A drone's arm folds down by 90° at this fitting, the fixed half of the joint. Measure x outward from the fold pin and z up from the arm's axis, in mm.
- Arm neck: round, 50 diameter, wall 2.5, from x −93 to −11; to be fixed for good, its bore kept free.
- Fold pin: 8 diameter at (0, −31), 40 grip. The moving knuckle with its bushes is 24 wide, 7.8 in radius, with a flat 8 below the pin from x 2 to 10, and needs a stop when folded.
- Moving half: meets this one at x 7.5, with two tongues 2.9 proud at z 0, nose radius 7.9.
- Latch lever: 5 mm pin at (−1, 39), in a channel 14.2 wide.
- Motor leads with a plug 18 × 34 pass through and bend as the arm folds.
- Loads: 540 N of thrust at x 552, upward; 5.3 kN on the fold pin; 1250 N on the lever pin.
- 400 a year, outdoors.

Thrust closes this joint and pulls on its pin, so the part is a sleeve with a broad face, two lugs below and a horn above. It is milled from 7075 in four set-ups, with both lugs reamed in line, and anodised.

The sleeve is 55 mm across and bored 50.4, which leaves a 0.2 mm epoxy line round the neck over 54 mm. Cross holes take a blind rivet on each side and keep the bore free. A slit and two M4 pinch screws underneath back up the bond.

The lugs are 40 mm wide overall with a 24.2 mm slot. Pin pressure is 5300 / (2 × 7.9 × 8) = 42 MPa. The slot's floor, 8 mm behind the pin, stops the folded knuckle. Grooves in the face receive the tongues with 0.1 mm to spare. The pin fits closer, so it takes the arm's twist and its 540 N of shear first. Pull and shear together are √(5300² + 540²) = 5330 N, still 42 MPa. The tongues catch the arm only once the pin's seats have worn.

The 28 × 36 mm window passes the plug. Its rim toward the bore and the sill below are bevelled, because the leads bend there. Its rim at the face is drawn sharp and must be broken by 0.5 mm before anodising, for the leads pass it too. The horn is 14 mm wide to fit the lever's channel.

CAD program (CadQuery, mm):

```python
"""Inner hinge."""

import math
import cadquery as cq

CLEAR = {3: 3.4, 4: 4.5, 5: 5.5}  # ISO 273, medium
BOND_PLAY = 0.4
SLIT = 1.5
LEAD_IN = 0.5
BLEND = 3
TUBE_D = 50
SLEEVE_D = 55
FACE_X = 7.5
INNER_MOUTH = -65
INNER_SEAT = -11
INNER_BORE = TUBE_D + BOND_PLAY  # the neck is bonded in, so that it bears all round and cannot rock in the sleeve
FOLD_Z = -31
FOLD_PIN = 8
LUG_R = 8
LUG_W = 40
LUG_BACK = -17
KNUCKLE_W = 22
KNUCKLE_PLAY = 0.2
STOP_T = 5  # the web between the lugs, at the edge on which the folded arm lands
BUSH_WALL = 1
SLOT_W = KNUCKLE_W + 2 * BUSH_WALL + KNUCKLE_PLAY
TONGUE_H = 3
TONGUE_R = 8
TONGUE_BLEND = 6
WINDOW_W, WINDOW_H, WINDOW_R, WINDOW_EDGE = 28, 36, 6.5, 1  # the sleeved motor leads and their plug, 18 x 34, pass here over bevelled edges
SILL_L, SILL_IN = 10, 2  # the bevel on the sill runs out beside the lugs
EAR_M, EAR_W, EAR_Z, EAR_R, EAR_STEPS = 4, 16, -33.5, 4.5, (5, 23)  # steps from the sleeve's mouth
RIVET_HOLE = 4.1
RIVET_IN = 21
SLIT_SAW, SLIT_Z, SLIT_RUN = 50, -45, 20  # the slit ends in the saw's curve
HORN_W = 14
HORN_R = 4.5
HORN_KNEE = 31
INNER_HORN_FOOT = -17
LEVER_AT = (-1, 39)
LEVER_PIN = 5


def tube_seat(diameter, depth):
    """The bore for a tube, from z = 0 down, with its lead-in."""
    r = diameter / 2
    return (
        cq.Workplane("XZ")
        .polyline([(0, 0), (r + LEAD_IN, 0), (r, -LEAD_IN), (r, -depth), (0, -depth)])
        .close()
        .revolve(360, (0, 0, 0), (0, 1, 0))
    )


def across(width):
    """A workplane seen from the side, from which extruding by the width ends up centred on the hinge's middle plane."""
    return cq.Workplane("XZ", origin=(0, width / 2, 0))


def is_root(edge):
    """Whether an edge is an inside corner between the sleeve and what stands on it."""
    center = edge.Center()
    on_sleeve = all(
        abs(math.hypot(p.y, p.z) - SLEEVE_D / 2) < 0.001
        for p in (edge.startPoint(), edge.endPoint())
    )
    return on_sleeve and INNER_MOUTH + 0.1 < center.x < FACE_X - 0.1 and abs(center.z) > 1


def window(by):
    """The cable window's outline, widened all round."""
    return (
        cq.Sketch()
        .rect(WINDOW_W + 2 * by, WINDOW_H + 2 * by)
        .vertices()
        .fillet(WINDOW_R + by)
    )


# the latch horn on top
x, z = LEVER_AT
horn = (
    across(HORN_W)
    .polyline([
        (INNER_HORN_FOOT, TUBE_D / 2.5),
        (FACE_X, TUBE_D / 2.5),
        (FACE_X, HORN_KNEE - 0.5),
        (x + HORN_R, z - 3),
        (x + HORN_R, z + HORN_R),
        (x - HORN_R + 1.5, z + HORN_R),
    ])
    .close()
    .extrude(HORN_W)
    .edges("|Y")
    .filter(lambda edge: edge.Center().z > HORN_KNEE)
    .fillet(HORN_R - 0.5)
)

# the pinch ears and the fold lug beneath
ear_l = EAR_STEPS[1] + EAR_R
ear_h = EAR_R - EAR_Z
ear = (
    across(EAR_W)
    .center(INNER_MOUTH + ear_l / 2, -ear_h / 2)
    .rect(ear_l, ear_h)
    .extrude(EAR_W)
    .faces("<Z")
    .edges("|Y")
    .fillet(BLEND)
)
lug = (
    across(LUG_W)
    .polyline([
        (LUG_BACK, -TUBE_D / 4),
        (LUG_BACK, FOLD_Z - LUG_R / 2),
        (-LUG_R - STOP_T, FOLD_Z - LUG_R),
        (FACE_X, FOLD_Z - LUG_R),
        (FACE_X, -TUBE_D / 4),
    ])
    .close()
    .extrude(LUG_W)
    .faces(">X")
    .edges("<Z")
    .fillet(LUG_R)
)

body = (
    cq.Workplane("YZ", origin=(INNER_MOUTH, 0, 0))
    .circle(SLEEVE_D / 2)
    .extrude(FACE_X - INNER_MOUTH)
    .union(horn)
    .union(ear)
    .union(lug)
    .edges()
    .filter(is_root)
    .fillet(BLEND)
)

# the tube's bore and the cable window
bore = (
    tube_seat(INNER_BORE, INNER_SEAT - INNER_MOUTH)
    .rotate((0, 0, 0), (0, 1, 0), -90)
    .translate((INNER_MOUTH, 0, 0))
)
seat = cq.Workplane("YZ", origin=(INNER_SEAT, 0, 0))
opening = seat.placeSketch(window(0)).extrude(SLEEVE_D / 2)
bevel = seat.placeSketch(
    window(WINDOW_EDGE), window(0).moved(cq.Location((0, 0, WINDOW_EDGE)))
).loft(ruled=True)

# the pinch slit with its screw holes, clear above the slit and tapped below it
slit = (
    across(SLIT)
    .center(INNER_MOUTH, SLIT_Z)
    .slot2D(2 * SLIT_RUN + SLIT_SAW, SLIT_SAW)
    .extrude(SLIT)
)
ear_places = [(INNER_MOUTH + step, EAR_Z) for step in EAR_STEPS]
tapped = across(EAR_W).pushPoints(ear_places).circle(EAR_M / 2).extrude(EAR_W)
clear = cq.Workplane("XZ").pushPoints(ear_places).circle(CLEAR[EAR_M] / 2).extrude(EAR_W / 2)

# the rivets' holes
rivets = (
    across(2 * SLEEVE_D)
    .center(INNER_MOUTH + RIVET_IN, 0)
    .circle(RIVET_HOLE / 2)
    .extrude(2 * SLEEVE_D)
)

# the groove for the tongues
tongue_x = FACE_X - TONGUE_H + TONGUE_R
blend_x = FACE_X - TONGUE_BLEND
blend_z = math.sqrt((TONGUE_R + TONGUE_BLEND) ** 2 - (tongue_x - blend_x) ** 2)
share = TONGUE_R / (TONGUE_R + TONGUE_BLEND)
touch_x, touch_z = tongue_x - share * (tongue_x - blend_x), share * blend_z
groove = (
    across(2 * SLEEVE_D)
    .moveTo(FACE_X, -SLEEVE_D / 4)
    .lineTo(FACE_X, -blend_z)
    .tangentArcPoint((touch_x, -touch_z), relative=False)
    .threePointArc((FACE_X - TONGUE_H, 0), (touch_x, touch_z))
    .tangentArcPoint((FACE_X, blend_z), relative=False)
    .lineTo(FACE_X, SLEEVE_D / 4)
    .lineTo(FACE_X + 2 * TONGUE_R, SLEEVE_D / 4)
    .lineTo(FACE_X + 2 * TONGUE_R, -SLEEVE_D / 4)
    .close()
    .extrude(2 * SLEEVE_D)
)

# the knuckle's slot; its floor stops the folded arm
slot = (
    cq.Workplane("XY")
    .box(3 * LUG_R, SLOT_W, SLEEVE_D, centered=(False, True, False))
    .translate((-LUG_R, 0, -SLEEVE_D))
)

# the leads bend over the sill as the arm folds
sill_outer, sill_inner = SILL_IN + WINDOW_EDGE, SILL_IN - WINDOW_EDGE
sill = (
    cq.Workplane("YZ", origin=(-LUG_R, 0, SILL_IN - WINDOW_H / 2))
    .slot2D(SILL_L + 2 * sill_outer, 2 * sill_outer)
    .workplane(offset=-2 * WINDOW_EDGE)
    .slot2D(SILL_L + 2 * sill_inner, 2 * sill_inner)
    .loft(ruled=True)
)

fold_pin = across(SLEEVE_D).center(0, FOLD_Z).circle(FOLD_PIN / 2).extrude(SLEEVE_D)
lever_pin = across(SLEEVE_D).center(*LEVER_AT).circle(LEVER_PIN / 2).extrude(SLEEVE_D)

result = (
    body
    .cut(bore)
    .cut(opening)
    .cut(bevel)
    .cut(slit)
    .cut(tapped)
    .cut(clear)
    .cut(rivets)
    .cut(groove)
    .cut(slot)
    .cut(sill)
    .cut(fold_pin)
    .cut(lever_pin)
)
```
